Design the short shaft that carries the left end of an elliptical trainer's crank in its tower. Distances run outward from the inner face of the crank bracket.

- Bracket: 25 thick, bore 30.3, welded to the shaft.
- Two ball bearings, bore 25 and 15 wide, stand at 41 to 56 and 84 to 99 with a loose spacer between. Their inner rings are 33.6 across.
- The inner rings must be clamped together from the outer end by a screw and a 30 mm washer.
- A light plastic disc is screwed to the inner end and turns with the crank.
- Worst load: 250 N·m of bending at the inner bearing's face, reversing as the crank turns. No driving torque.
- Dry room. 10,000 a year.

Bending governs. At the bearing the shaft can only be 25 mm thick, where 250 N·m gives 250,000 / 1,534 mm³ = 163 MPa, reversing every turn. I choose 42CrMo4 for its fatigue strength, since the step raises that stress locally. It has to be preheated before the bracket is welded on.

The shaft is turned with two diameters. The first 41 mm are 30 mm thick, to fill the bracket's bore and form a 2.5 mm shoulder that touches only the bearing's inner ring. From there it is 25 mm for both bearings and their spacer. The step's inner corner lies right where the 250 N·m acts. Left sharp, even with the 0.2 mm that a tool's tip leaves, it would see a peak of about 2.8 × 163 = 456 MPa, over the 350 or so that this steel bears when quenched, tempered and turned. So that corner has a radius of 0.8 mm, which clears the bearing's own 1 mm corner and lowers the peak to about 2.06 × 163 = 336 MPa, a narrow pass.

It ends at 98.5 mm, half a millimetre short of the outer bearing's face, so the washer presses on the ring and not on the shaft. An M10 blind thread in that end takes the clamping screw, and an M8 thread in the inner end holds the disc. Zinc plating protects it.

The model, in OpenSCAD:

```openscad
// Left stub.

$fn = 96;

PITCH = [[8, 1.25], [10, 1.5]];

TOWER_Y = 305;
TOWER_W = 40;
TOWER_IN = TOWER_Y - TOWER_W / 2;
BRACKET_Y = 231;
HOUSING_Y = TOWER_IN - 13;
HOUSING_L = TOWER_W + 18;
PILOT_D = 30;
SHAFT_D = 25;
DRAW = 0.5;
STEP_R = 0.8;  // clears the bearing's own 1 mm corner
PILOT_L = HOUSING_Y - BRACKET_Y;
LENGTH = HOUSING_Y + HOUSING_L - BRACKET_Y - DRAW;

edge = 0.5;
eps = 0.01;

// Threads stand at their major diameter; a blind hole ends in the drill's point.
module drill(z, way, d) {
    depth = 2 * d + 2;
    pitch = lookup(d, PITCH);
    r = (d - pitch) / 2;
    drilled = depth + 3 * pitch;

    translate([0, 0, z])
        rotate([way < 0 ? 180 : 0, 0, 0])
            rotate_extrude()
                polygon([
                    [0, -eps],
                    [d / 2, -eps],
                    [d / 2, depth],
                    [r, depth],
                    [r, drilled],
                    [0, drilled + r / tan(59)]
                ]);
}

module body() {
    rotate_extrude()
        polygon(concat(
            [
                [0, 0],
                [PILOT_D / 2 - edge, 0],
                [PILOT_D / 2, edge],
                [PILOT_D / 2, PILOT_L]
            ],
            // The step's inner corner, where the bending is worst
            [for (a = [270 : -7.5 : 180])
                [SHAFT_D / 2 + STEP_R + STEP_R * cos(a),
                 PILOT_L + STEP_R + STEP_R * sin(a)]],
            [
                [SHAFT_D / 2, LENGTH - edge],
                [SHAFT_D / 2 - edge, LENGTH],
                [0, LENGTH]
            ]
        ));
}

difference() {
    body();

    // Blind threads in the ends
    drill(0, 1, 8);
    drill(LENGTH, -1, 10);
}
```
